The working chamber of a DNA extractor needs walls and a roof that wipe clean with ethanol and keep 254 nm UV in. Datum: the floor's top face, x from its middle, y from the front plate's rear face.

- Floor: 330 mm wide, 6 mm thick, back edge at y 162.
- A moving column's rail and arms pass through the back within x ±45, up to z 209. Shutters behind always cover out to x ±64.5 and up to z 217; a bar on the floor covers the lowest 18 mm. The shutters' inner lips also pass through the back, within x ±47.5. The heads of their upper screws, at z 210 to 216, reach forward to y 163.35. The liner is lowered over all this.
- Moving parts inside reach z 209.
- On the roof: an 80 mm fan at (110, 104), screws 71.5 mm apart, and a ballast at (-50, 64), screws 90 mm apart in x. Below it: a 100 mm square filter under the fan, screws 92 mm apart, and lamp holders at (±111.5, 29), screws 20 mm apart in y. Together 0.3 kg.
- Transport pins enter the back at x -98.5, z 107 and 164.

600 a year.

With only 0.3 kg on the roof, 1 mm steel is enough. One laser-cut blank with three bends makes roof, sides and back, without a tool or a weld. The walls meet at the rear corners with 0.3 mm gaps. Just under the roof, the bend reliefs leave an opening about 3 mm wide and 5 mm high at each of these corners; aluminium tape on the outside must cover each corner from the roof down to the floor, opening and gap, to keep the UV in. Powder coating gives a surface that wipes clean.

The back has a slot 116 mm wide, open at the bottom, because the liner comes down over the column's arms. Its edges at x ±58 clear the arms by 13 mm and the shutters' lips by 10.5 mm, and stay 6.5 mm inside the shutters' cover. Its top, at z 211, lies 6 mm below the shutters' upper edge. The heads of the shutters' upper screws, as the brief gives them, travel only 0.35 mm behind the back, less than its bending error, and can scrape it. The shutters' designer is therefore asked for countersunk M3 screws there, flush with the shutters; the back is drawn for these, and they stay 2 mm behind it. The shutters are only 1 mm thick, and 1 mm down the 90° heads, 6.7 mm wide, still measure 4.7 mm, so the tapped holes behind them are to be countersunk too, to 5 mm. Raising the slot's top instead would let UV out: between the shutters only the column's top plate closes the slot, and it ends at z 217.

The roof is at z 223, 14 mm above the highest moving part. Under the fan it has slots 5 mm wide, too narrow for a finger. Round holes take the lamp's leads, the clinch nuts for filter and ballast, and the sockets for the transport pins.

The walls run down to z -10, past the floor's edge, where six M3 screws hold them. The front edge stops 0.5 mm short of the front plate to allow for bending error.

CAD program (build123d, mm):

```python
"""Liner. Here the floor's top face is at z = 83 and the front plate's rear face at y = 21."""

from math import sqrt
from build123d import *

PY = (0, 1, 0)
NY = (0, -1, 0)
NZ = (0, 0, -1)
CUT = Mode.SUBTRACT
DOWN = (Align.CENTER, Align.CENTER, Align.MAX)
CLEAR3 = 3.4
CLINCH3 = 4.2
CLINCH4 = 5.4
SKIN = 1
SHEET = 2
PLATE = 6
FACE = 19
FIT = 0.5
CHAMBER_X = 165
DECK = 83
BACK_WALL = 183
ROOF = 306
WELL = 9
TRAVERSE = 5 * WELL
SLEEVE_Z = DECK + 102
SLEEVE_FRAME_T = 8
ROD_Z = DECK + 161
TRANSIT_X = -76
LIFT_DROP = 20
FRAME_SCREW_Z = -17
SLEEVE_SCREW_Z, ROD_SCREW_Z = SLEEVE_FRAME_T - LIFT_DROP - FRAME_SCREW_Z, LIFT_DROP + FRAME_SCREW_Z
COLUMN_L = 190
COLUMN_Z = DECK + 19
COLUMN_TOP = COLUMN_Z + COLUMN_L
SLOT_X = 58
FAN_HOLES = 71.5
FILTER_W, FILTER_T, FILTER_RIM = 100, 25, 8
GASKET_GAP = 1.4
LAMP_Y = 50
HOLDER_X = 111.5


def spots(points, way):
    """Places whose z axis points along way, as a screw's does toward its head."""
    return [Plane(point, z_dir=way).location for point in points]


def sunk(places, depth):
    return [place * Pos(0, 0, -depth) for place in places]


def behind(places, grip):
    """Where the nuts of these screws stand."""
    return [place * Rot(180, 0, 0) for place in sunk(places, grip)]


def within(frames, places):
    return [frame * place for frame in frames for place in places]


def flat(points, z=0):
    return [Pos(x, y, z) for x, y in points]


CARRIAGE = Pos(-TRAVERSE / 2, 0, 0)
ROOF_FAN = Pos(110, 125, ROOF + SKIN)
FILTER_GRIP = FILTER_T + GASKET_GAP + SKIN
FILTER = ROOF_FAN * Pos(0, 0, -FILTER_GRIP)     # under the roof, where it is changed through the door
BALLAST = Pos(-50, 85, ROOF + SKIN)
LAMP_HOLDERS = [Pos(0, LAMP_Y, ROOF) * Rot(0, 0, turn) * Pos(HOLDER_X, 0) for turn in (180, 0)]
LINER_BOLTS = [place for side in (-1, 1) for place in spots([(side * (CHAMBER_X + SKIN), y, DECK - PLATE / 2) for y in (45, 160)], (side, 0, 0))]
LINER_BOLTS += spots([(x, BACK_WALL + SKIN, DECK - PLATE / 2) for x in (-110, 110)], PY)
TRANSIT_SOCKETS = within([CARRIAGE], spots([(TRANSIT_X, BACK_WALL, z) for z in (SLEEVE_Z + SLEEVE_SCREW_Z, ROD_Z + ROD_SCREW_Z)], NY))
FAN_CORNERS = [(x * FAN_HOLES / 2, y * FAN_HOLES / 2) for x in (-1, 1) for y in (-1, 1)]
FILTER_CORNERS = [(x * (FILTER_W - FILTER_RIM) / 2, y * (FILTER_W - FILTER_RIM) / 2) for x in (-1, 1) for y in (-1, 1)]
FILTER_BOLTS = behind(within([FILTER], flat(FILTER_CORNERS)), 0)
BALLAST_BOLTS = flat([(-45, 0), (45, 0)], 2)
LAMP_BOLTS = flat([(0, -10), (0, 10)], SKIN)


def block(x0, x1, y0, y1, z0, z1, mode=Mode.ADD):
    with Locations((min(x0, x1), min(y0, y1), min(z0, z1))):
        Box(abs(x1 - x0), abs(y1 - y0), abs(z1 - z0), align=Align.MIN, mode=mode)


def drill(places, d, depth):
    with Locations(*places):
        Cylinder(d / 2, depth, align=DOWN, mode=CUT)


def flange(start, end, out, up, reach, t):
    """A leg bent toward up, inside radius t, on a sheet that runs toward out; start to end is the outside corner."""
    edge = Vector(end) - Vector(start)
    with BuildSketch(Plane(start, x_dir=out, z_dir=Vector(out).cross(Vector(up)))) as section:
        with Locations((-2 * t, 2 * t)):
            Circle(2 * t)
            Circle(t, mode=CUT)
            Rectangle(2 * t, 2 * t, align=(Align.MIN, Align.MAX), mode=Mode.INTERSECT)
        with Locations((-t, 2 * t)):
            Rectangle(t, reach - 2 * t, align=Align.MIN)
    extrude(section.sketch, edge.length, dir=edge.normalized())


def grille(place, t):
    """Slots in front of a fan, too narrow for a finger, and its screw holes."""
    with BuildSketch(Plane(place)) as slots:
        for y in range(-32, 33, 8):
            with Locations((0, y)):
                SlotOverall(round(2 * sqrt(37 ** 2 - y ** 2)), 5)
        with Locations(*FAN_CORNERS):
            Circle(2.6)
    extrude(slots.sketch, -t, mode=CUT)


t, b, x, top, low = SKIN, 2 * SKIN, CHAMBER_X + SKIN, ROOF + SKIN, DECK - PLATE - 4
front, back = FACE + SHEET + FIT, BACK_WALL + SKIN
with BuildPart() as liner:
    block(-x + b, x - b, front, back - b, ROOF, top)
    for side in (-1, 1):
        flange((side * x, front, top), (side * x, back - b - 1, top), (side, 0, 0), NZ, top - low, t)
        block(side * CHAMBER_X, side * x, back - b - 1, BACK_WALL - 0.3, low, top - 6)
    flange((-x + b + 1, back, top), (x - b - 1, back, top), PY, NZ, top - low, t)
    block(-CHAMBER_X + 0.3, CHAMBER_X - 0.3, BACK_WALL, back, low, top - 6)
    block(-SLOT_X, SLOT_X, BACK_WALL, back, low, COLUMN_TOP + 2, CUT)
    grille(ROOF_FAN, t)
    drill(LINER_BOLTS + within(LAMP_HOLDERS, LAMP_BOLTS), CLEAR3, t)
    drill(sunk(LAMP_HOLDERS, -t), 9, t)
    drill(sunk(within([BALLAST], BALLAST_BOLTS), 2) + behind(FILTER_BOLTS, FILTER_GRIP), CLINCH3, t)
    drill(TRANSIT_SOCKETS, CLINCH4, t)

result = liner.part
```
